- Closes the rear of a servo motor over its encoder; service staff take it off to change the encoder.
- Datum: joint face of the rear housing, motor axis.
- Housing mouth: 62.5 mm bore, cylindrical from 1 to 5.5 mm below the joint face.
- M3 threads in the housing, 6.2 mm deep, at 29 mm to each side and 19.5 mm above and below the axis.
- Encoder: 36 mm across, standing 2.5 mm out past the joint face. It must not be touched.
- Body outline around the joint: about 71 mm wide, 72 mm high.
- Water jets (IP65), cleaning agents, 40 °C ambient. No bearing or other working load.
- 10,000 a year.

A shallow lid with a spigot, recessed screw seats and a hollow is a simple die casting, so I use A380 and turn only the joint face, the spigot and its groove.

The spigot is 62.25 mm across, 0.25 mm loose. Nothing runs on this part, so the O-ring can centre it. The 1.5 mm cord is squeezed 23 % against the bore, and the screws lie outside it.

The top is 6 mm above the joint and hollowed to a 2.5 mm wall. That leaves 1 mm over the encoder. Around the screws it is cast down to 2.8 mm, so M3 x 8 screws reach 5.2 mm into their threads.

The O-ring holds the cover in after the screws are out. A notch 6 mm wide and 1 mm high in each side takes a blade, outside the seal.

CAD program (build123d, mm):

```python
"""End cover."""

from functools import cache
from build123d import *

COVER_T = 6
BODY_H = 69
CROWN = (35.7, 0, 45)
SHOULDER = (32.2, 23.3, 1.5)
CHANNEL = (23.9, 24.3, 2.5)  # lets a straight 4 mm key pass to the screws that mount the motor by its front flange
EAVE = (24.4, 31.2, 1.5)
TOP_EDGE = (18.5, BODY_H / 2, 4)
STOCK = 0.5  # cast on every face that is machined
FRONT_SPIGOT_D = 62.5
COVER_SPIGOT_D, COVER_SPIGOT_L = FRONT_SPIGOT_D, 5
SPIGOT_PLAY, COVER_PLAY, LEAD_IN = 0.04, 0.25, 0.5  # the cover carries no bearing and centres on its O-ring
GROOVE_W = 2
GROOVE_DEPTH = 1.15
GROOVE_OFF = 1.5
ROOT_R = 0.6
COVER_SCREW = (29, 19.5)
COVER_INSET, COVER_NOTCH, COVER_NOTCH_R = 0.6, (31.3, 20.3), 6.5  # the side lobes are cast down to the screws' seats
COVER_WALL, COVER_SEAT_Z = 2.5, 2.8
PRY_W, PRY_H, PRY_X = 6, 1, 32.6  # a notch for a blade in each side, outside the seal


def outline(corners, z=0, grow=0):
    """A sketch at height z through corners (x, y) or (x, y, radius), grown all round."""
    with BuildSketch(Plane.XY.offset(z)) as sketch:
        Polygon(*[corner[:2] for corner in corners], align=None)
        for x, y, *radius in corners:
            if any(radius):
                fillet(sketch.vertices().sort_by_distance((x, y, 0))[0], *radius)
        if grow:
            offset(amount=grow)
    return sketch.sketch


def profile(points):
    """A half section through points (r, z) or (r, z, radius), to be revolved about Z."""
    return Plane.XZ * outline(points)


def band(r0, r1, z0, z1):
    return profile([(r0, z0), (r1, z0), (r1, z1), (r0, z1)])


def four_ways(quarter):
    """The corners of the first quadrant, from the crown up, mirrored all round."""
    half = [CROWN, *quarter, *[(-x, y, r) for x, y, r in quarter[::-1]]]
    return half + [(-x, -y, r) for x, y, r in half]


BODY = four_ways([SHOULDER, CHANNEL, EAVE, TOP_EDGE])
COVER_SCREWS, COVER_NOTCHES = ([(i * x, j * y) for i, j in ((1, 1), (-1, 1), (-1, -1), (1, -1))] for x, y in (COVER_SCREW, COVER_NOTCH))


def spigot(d, length, z, way, play=SPIGOT_PLAY):
    """A spigot from its tip to its shoulder at z; way is the side on which it stands."""
    r = (d - play) / 2
    return [(r - LEAD_IN, z + way * length), (r, z + way * (length - LEAD_IN)), (r, z)]


def cast_spigot(d, length, z, way):
    """The same as cast: with stock, draft and a root radius."""
    r, tip, root = d / 2 + STOCK, z + way * (length + STOCK), z + way * STOCK
    return profile([(0, tip), (r - 0.25, tip), (r + 0.05, root, ROOT_R), (r + 1, root), (r + 1, z), (0, z)])


def seal_groove(d, z, way):
    """Root radius and the two walls of the O-ring groove in that spigot."""
    return d / 2 - GROOVE_DEPTH, *sorted((z + way * GROOVE_OFF, z + way * (GROOVE_OFF + GROOVE_W)))


COVER_SPIGOT = spigot(COVER_SPIGOT_D, COVER_SPIGOT_L, 0, -1, COVER_PLAY)
COVER_GROOVE = seal_groove(COVER_SPIGOT_D, 0, -1)


def cover_notch():
    with BuildPart() as notch:
        revolve(profile([(0, COVER_SEAT_Z), (COVER_NOTCH_R, COVER_SEAT_Z, ROOT_R), (COVER_NOTCH_R + 0.4, COVER_T + 1), (0, COVER_T + 1)]), Axis.Z)
    return notch.part


def pry_notches():
    with BuildPart() as notches:
        with BuildSketch(Plane.XY.offset(-STOCK)):
            with PolarLocations(PRY_X + PRY_W / 2, 2):
                RectangleRounded(PRY_W, PRY_W + 0.2, 1)
        extrude(amount=STOCK + PRY_H, taper=5)
    return notches.part


@cache
def cover_casting():
    face, tip = -STOCK, -COVER_SPIGOT_L - STOCK
    with BuildPart() as casting:
        loft([outline(BODY, face, 0.3 - COVER_INSET), outline(BODY, COVER_T, -COVER_INSET)], ruled=True)
        fillet(casting.faces().sort_by(Axis.Z)[-1].edges(), 0.6)
        with Locations(*COVER_NOTCHES):
            add(cover_notch(), mode=Mode.SUBTRACT)
        revolve(cast_spigot(COVER_SPIGOT_D, COVER_SPIGOT_L, 0, -1), Axis.Z)
        with BuildSketch(Plane.XY.offset(tip)):
            Circle(COVER_GROOVE[0] - 1.8)
        extrude(amount=COVER_T - COVER_WALL - tip, taper=4, mode=Mode.SUBTRACT)
        fillet(casting.faces().filter_by(Plane.XY).sort_by(Axis.Z)[-2].edges(), 1.5)
        add(pry_notches(), mode=Mode.SUBTRACT)
    return casting.part


with BuildPart() as cover:
    add(cover_casting())
    revolve(profile([(0, -9), (50, -9), (50, 0), *COVER_SPIGOT[::-1], (0, -COVER_SPIGOT_L)]), Axis.Z, mode=Mode.SUBTRACT)
    revolve(band(COVER_GROOVE[0], 40, *COVER_GROOVE[1:]), Axis.Z, mode=Mode.SUBTRACT)
    with Locations(*COVER_SCREWS):
        Hole(3.4 / 2)

result = cover.part
```
